The rear of a robot's cast elbow is open for assembly and needs a lid that a fitter can take off with a screwdriver.

Sizes are from the forearm's roll axis, y across and z up, and depth from the casting's flat rim.
- Rim outline, both sides alike: (40, −72), (54, −25), (54, 38), (40, 51), (23, 61).
- M4 threads at (±46, 36) and (±35, −65).
- Behind the rim a motor 36 mm across sticks out 17 mm, its axis at z = −45. The edge of its tail is bevelled by 2 mm, and the slots that tighten its belt let it sit up to 1.5 mm lower.
- A loop of cables reaches 26 mm out near mid-height.
- The elbow turns in a fork, about a cross axis at z = 0, 54 mm in from the rim. The fork's floor is 112 mm from that axis in the middle and 107 mm at y = ±40.
- IP40: no gap of 1 mm or more.
- Indoors to 40 °C, knocked now and then, in the arm's colour.
- 1,500 a year. Some tooling is affordable.

At 1,500 a year a single mould pays, and ABS takes both knocks and paint. The lid is a shell with 2.5 mm walls, 2 mm round the screw wells, and a flat rim that follows the casting's outline, so the joint closes all round.

Its back stands 30 mm from the rim, which leaves 27.5 inside for the cable loop. Toward the bottom it slopes in, so that its corner, 102 mm from the elbow's axis, passes the fork's floor. The slope's foot, (71, −80) in `ELBOW_BACK`, leaves 2 mm to the motor's tail, and over 1.5 mm with the motor at its lowest. A foot 2 mm further in leaves less than 1 mm and less than 0.5 mm, so a knock can press the lid onto the motor. The sides and top slope as well, and the edges between these faces are rounded by 2 mm or more.

Each M4 screw sits at the bottom of a well on a 3 mm seat close to the rim, so short screws do and the clamping force goes straight into the casting. The wells run out through the sides, which gives the driver room. Their edges are drawn sharp, and need a radius of 0.5 mm in the mould. Sides have 1° of draft and nothing is undercut, so the mould opens straight.

CAD program (FreeCAD, mm):

```python
"""Elbow cover, lying on its rim at z = 0: x is the brief's y, y is its z, and z is its depth.

In ELBOW_BACK and ELBOW_PLAN, x is the depth plus ELBOW_REAR, and y and z are the brief's.
"""

import math
import FreeCAD as App
import Part
from FreeCAD import Vector

X, Y, Z = Vector(1, 0, 0), Vector(0, 1, 0), Vector(0, 0, 1)
CLEAR = {3: 3.4, 4: 4.5, 5: 5.5, 6: 6.6, 8: 9}
COVER_WALL = 2.5
COVER_SEAT = 3
COVER_EDGE_R = 2
ELBOW_SECTION = [(40, -72), (54, -25), (54, 38), (40, 51), (23, 61)]  # y, z
ELBOW_REAR = 54
ELBOW_BACK = [(40, -80), (71, -80), (84, -27), (84, 14), (54, 69), (40, 69)]  # x, z; the slope from (71, -80) clears the motor's tail
ELBOW_PLAN = [(40, 60), (66, 60), (90, 36)]  # x, y
ELBOW_SCREWS = [(k * y, z) for y, z in ((46, 36), (35, -65)) for k in (1, -1)]


def left_right(half):
    return half + [(-u, v) for u, v in reversed(half)]


def outline(corners, radius=0, inset=0, z=0):
    """A convex outline at height z, its corners rounded to radius, then moved in by inset."""
    turning = sum(a[0] * b[1] - b[0] * a[1] for a, b in zip(corners, corners[1:] + corners[:1]))
    points = [Vector(u, v, z) for u, v in (corners if turning > 0 else corners[::-1])]
    r = max(radius - inset, 0)
    bends = []
    for before, corner, after in zip(points[-1:] + points[:-1], points, points[1:] + points[:1]):
        a = Z.cross(corner - before).normalize()
        b = Z.cross(after - corner).normalize()
        centre = corner + (a + b) * (max(radius, inset) / (1 + a.dot(b)))
        bends.append((centre - a * r, centre - (a + b).normalize() * r, centre - b * r))
    edges = []
    for bend, following in zip(bends, bends[1:] + bends[:1]):
        if r:
            edges.append(Part.Arc(*bend).toShape())
        edges.append(Part.LineSegment(bend[2], following[0]).toShape())
    return Part.Wire(edges)


def extrude_x(wire, x0, x1):
    face = Part.Face(wire)
    face.Placement = App.Placement(X * x0, App.Rotation(Vector(1, 1, 1), 120))
    return face.extrude(X * (x1 - x0))


def extrude_y(wire, y0, y1):
    face = Part.Face(wire)
    face.Placement = App.Placement(Y * y0, App.Rotation(X, 90))
    return face.extrude(Y * (y1 - y0))


def slot(r, length, z):
    return Part.Wire([
        Part.Arc(Vector(0, r, z), Vector(-r, 0, z), Vector(0, -r, z)).toShape(),
        Part.LineSegment(Vector(0, -r, z), Vector(length, -r, z)).toShape(),
        Part.Arc(Vector(length, -r, z), Vector(length + r, 0, z), Vector(length, r, z)).toShape(),
        Part.LineSegment(Vector(length, r, z), Vector(0, r, z)).toShape(),
    ])


def screw_wells(form, screws, d, seat, away):
    """Cuts a drafted well down to each screw's seat. away gives, for each screw, the angle at which its well opens to the rim."""
    for (x, y), angle in zip(screws, away):
        draft = 40 * math.tan(math.radians(1))
        well = Part.makeLoft([slot(d / 2, 20, 0), slot(d / 2 + draft, 20, 40)], True, True)
        well.Placement = App.Placement(Vector(x, y, seat), App.Rotation(Z, angle))
        form = form.cut(well)
    return form


def creases(form):
    """The sharp edges above a cover's rim."""
    def sharp(edge):
        middle = edge.valueAt((edge.FirstParameter + edge.LastParameter) / 2)
        a, b = (face.normalAt(*face.Surface.parameter(middle))
                for face in form.Faces if any(edge.isSame(other) for other in face.Edges))
        return math.degrees(a.getAngle(b)) > 5

    return [edge for edge in form.Edges if edge.CenterOfMass.z > 0.1 and sharp(edge)]


def elbow_cover_form(wall):
    section = left_right(ELBOW_SECTION)
    draft = 35 * math.tan(math.radians(1))
    form = Part.makeLoft([outline(section, 4, wall), outline(section, 4, wall + draft, 35)], True, True)
    back = [(z, x - ELBOW_REAR) for x, z in ELBOW_BACK]
    form = form.common(extrude_x(outline(back, 5, wall), -70, 70))
    plan = left_right([(y, x - ELBOW_REAR) for x, y in ELBOW_PLAN])
    form = form.common(extrude_y(outline(plan, 0, wall), -90, 90))
    if not wall:
        form = form.makeFillet(COVER_EDGE_R, creases(form))
    seat = -1 if wall else COVER_SEAT
    form = screw_wells(form, ELBOW_SCREWS[:2], 16 + 1.6 * wall, seat, (35, 145))
    return screw_wells(form, ELBOW_SCREWS[2:], 11 + 1.6 * wall, seat, (-35, -145))


shell = elbow_cover_form(0).cut(elbow_cover_form(COVER_WALL))
for x, y in ELBOW_SCREWS:
    shell = shell.cut(Part.makeCylinder(CLEAR[4] / 2, COVER_SEAT, Vector(x, y, 0)))

result = shell
Part.show(result)
```
